Under the balance of a pocket watch, a ruby disc Ø0.9 × 0.3 stops the lower pivot endways; the part wanted here holds that disc against the face of the pivot's jewel, which is flush with the main plate's dial side. The balance weighs about 0.2 g, and knocks in the pocket multiply that. Two M0.5 threads in the plate lie 1.0 either side of the pivot's axis; their screws have heads Ø0.9 × 0.2. The dial lies 0.9 from the plate's face. A watchmaker wants to see the oil at the pivot through the ruby. 5,000 a year.

The stone must not be pushed out by the staff, so it lies in a blind seat, Ø0.95 and 0.3 deep, on a solid shoulder; shellac only keeps it from falling out. A Ø0.7 window goes on through the shoulder to show the oil, and leaves the stone a ledge about 0.1 wide.

The plate is 0.5 thick: 0.3 for the stone and 0.2 for the shoulder. With the screw heads it stands 0.7 high, 0.2 clear of the dial.

Two Ø0.6 holes take the screws with 0.05 play all round. A diameter of 3.2 leaves 0.3 of metal outside them, and carries the whole of each head.

A round disc with a stepped bore is a lathe job. It is turned from free-cutting steel with the seat outward, drilled for the screws and polished.

CAD program (CadQuery, mm):

```python
"""Lower endstone plate."""

import cadquery as cq

PLAY = 0.05
M05 = 0.5
SMALL_JEWEL_D = 0.9
ENDSTONE_T, ENDSTONE_SEAT_D, WINDOW_D = 0.3, SMALL_JEWEL_D + PLAY, 0.7
CAP_SCREWS = [(0, 1), (0, -1)]
LOWER_CAP_D, LOWER_CAP_T = 3.2, 0.5


def endstone_seat():
    """The stone lies on a shoulder, which takes the staff's thrust."""
    return cq.Workplane("XY").circle(ENDSTONE_SEAT_D / 2).extrude(ENDSTONE_T)


result = (
    cq.Workplane("XY")
    .circle(LOWER_CAP_D / 2)
    .circle(WINDOW_D / 2)
    .pushPoints(CAP_SCREWS)
    .circle(M05 / 2 + PLAY)
    .extrude(LOWER_CAP_T)
    .cut(endstone_seat())
)
```
